- Leads the exhaust of a turboprop from its elbow out through the side of the cowl, and turns it aft.
- Datum: centre of the elbow's outlet. The elbow is stainless tube, 180 mm outside, and points aft and 30° outward from the thrust line.
- The pipe passes a slot in the cowl, and the last of it has left the skin 470 mm along that direction. The slot fits a straight pipe only.
- The gas must leave within 10° of the thrust line, and the pipe's end must be 100 mm or more clear of the skin. There, 1,080 mm aft, the skin lies 260 mm further out than the datum.
- A 60 mm band clamp joins pipe and elbow. The pipe comes off whenever the cowl does.
- A stay holds the pipe 297 mm from the datum.
- Gas at 550 °C; rain.
- 100 a year.

The pipe has to run straight through the slot and bend only outside. So it starts with 580 mm of straight tube, 110 mm more than the skin needs, which also gives the clamp and the stay a round, even seat.

A 22° bend follows, and the gas leaves at 30 − 22 = 8° to the thrust line. At its end the pipe's near side is about 140 mm clear of the skin.

The tube is stainless steel 321, 180 mm across to match the elbow, with a 1.2 mm wall. It weighs about 6.4 kg, light enough for one person to take off. Such a thin wall wrinkles or splits in a tight bend. At a radius of 1,600 mm the outer side stretches by only 90/1,600, or 5.6%, and doesn't split. But the inner side shortens as much, and with nothing to support it the wall buckles at about 0.6 × 1.2/90, or 0.8%. So the pipe can't simply be bent from tube. It must be pressed as two halves, split in the plane of the bend, and welded along their length, with the seams ground flush under the clamp and the stay.

The heat and the rain together decide the grade. At 550 °C, the commoner 304 forms carbides along its grain boundaries, and rain can then corrode it there. Grade 321 is stabilised against this, and weighs the same. The seams are welded with 347 filler, which is stabilised too. The elbow and the stay's saddle, which is welded to the pipe, get as hot, so their designers are asked for 321 as well.

Welded up, one tube with one bend and no seam across the flow is the whole part. Both ends are cut square and plain, since the clamp needs no flange.

The model, in CadQuery:

```python
"""Tailpipe, of stainless steel 321.

The origin is the centre of the pipe's front end, 1 mm beyond the elbow's outlet.
x runs on in the elbow's direction, and y points back toward the thrust line.
"""

import math

import cadquery as cq

EXHAUST_D = 180
EXHAUST_WALL = 1.2
TAILPIPE_RUN = (580, (1600, 22))


def make_bent_tube(d, wall, first, bend, last=0):
    """Along x, and then round toward y."""
    radius, angle = bend[0], math.radians(bend[1])

    def on_arc(a):
        return (first + radius * math.sin(a), radius * (1 - math.cos(a)))

    path = (
        cq.Workplane("XY")
        .moveTo(0, 0)
        .lineTo(first, 0)
        .threePointArc(on_arc(angle / 2), on_arc(angle))
    )
    if last:
        path = path.line(last * math.cos(angle), last * math.sin(angle))
    return cq.Workplane("YZ").circle(d / 2).circle(d / 2 - wall).sweep(path)


result = make_bent_tube(EXHAUST_D, EXHAUST_WALL, *TAILPIPE_RUN)
```
